- Joins a 1 mL glass syringe to the valve above it; the user screws it in and out by hand, with about 0.25 N m.
- Datum: floor of the valve's port, measured downward, in mm.
- Port: 1/4-28 UNF, flat floor, thread from 1.4, mouth at 7.5. A PTFE washer, 5.3 across and 0.5 thick, lies on the floor.
- Glass barrel: 9.0 outside, 6.5 bore, bonded in.
- A PTFE liner keeps the liquid off metal and bond: its 3.06 stem, with a 1.0 bore and a 0.3 chamfer at its end, is pressed through the cap as far as the washer, and its head plugs the glass.
- Pressure 6.8 bar, about 11 when a line blocks. On the drawing stroke the barrel is pulled down with up to 12 N.
- Room: a wall 10 behind the axis.
- Dilute acids may drip on it.
- 60 a year.

Only the washer may carry the screwing force, or the joint leaks. The threaded stub is therefore 7.5 mm long: with the washer it measures 8 mm in a 7.5 mm port, so the shoulder stays 0.5 mm clear. At 0.25 N m the thread gives about 0.25 / (0.2 x 0.00635) = 197 N. The chamfered ends of stub and liner press on 8.1 + 4.0 = 12.1 mm², which makes 16 MPa.

Below, a 9.1 mm seat, 7.5 mm deep, takes the barrel. The bond covers 212 mm², so 12 N loads it with 0.06 MPa. A 1.5 mm floor stops the glass, and a 3 mm bore grips the liner.

The body is 11 mm across, which leaves a 0.95 mm wall round the seat and 4.5 mm to the wall behind. It is turned from 316 stainless steel, for the drips, and knurled for the fingers. The thread is relieved at the shoulder.

The part in build123d (millimetres):

```python
"""Syringe cap. Its 1/4-28 stub presses a washer on the floor of the valve's lower port; the barrel is bonded into it. The fingers turn it by a fine knurl, which is not drawn. z runs upward from the shoulder; the port's floor lies at z = 8"""

from math import radians, tan
from build123d import *

UP = (0, 0, 1)
ON = (Align.CENTER, Align.CENTER, Align.MIN)
BREAK, LEAD_IN = 0.3, 0.5
PORT_D = 6.35
PORT_SUNK = 2
BARREL_D = 9
CAP_D, CAP_L, CAP_FLOOR, CAP_NECK, CAP_STUB, CAP_RELIEF = 11, 9, 1.5, 5, 7.5, 1.5
PORT_SEAL_T = 0.5
LINER_D = 3
CAP_THREAD = CAP_STUB + PORT_SEAL_T - PORT_SUNK


def hole(start, way, d, depth, point=False):
    """A hole from start along way, with a flat floor or a 118 degree drill's point."""
    with Locations(Plane(start, z_dir=way)):
        Cylinder(d / 2, depth, align=ON, mode=Mode.SUBTRACT)
        if point:
            with Locations((0, 0, depth)):
                Cone(d / 2, 0, d / 2 / tan(radians(59)), align=ON, mode=Mode.SUBTRACT)


def section(*outline):
    """Half the section of a round piece, from its corners (diameter, z)."""
    with BuildSketch(Plane.XZ) as half:
        with BuildLine():
            Polyline([(d / 2, z) for d, z in outline], close=True)
        make_face()
    return half.sketch


def solid(outline):
    """The section of a round piece without a bore."""
    return section((0, outline[0][1]), *outline, (0, outline[-1][1]))


CAP_OUTLINE = [(CAP_D - 2 * BREAK, -CAP_L), (CAP_D, BREAK - CAP_L), (CAP_D, -LEAD_IN), (CAP_D - 1, 0), (CAP_NECK, 0), (CAP_NECK, CAP_RELIEF), (PORT_D, CAP_RELIEF),
               (PORT_D, CAP_THREAD - 0.7), (CAP_NECK, CAP_THREAD), (CAP_NECK, CAP_STUB - BREAK), (CAP_NECK - 2 * BREAK, CAP_STUB)]
CAP_BORE = BARREL_D + 0.1

with BuildPart() as cap:
    revolve(solid(CAP_OUTLINE))
    hole((0, 0, -CAP_L), UP, CAP_BORE, CAP_L - CAP_FLOOR)
    hole((0, 0, -CAP_L), UP, LINER_D, CAP_L + CAP_STUB)

result = cap.part
```
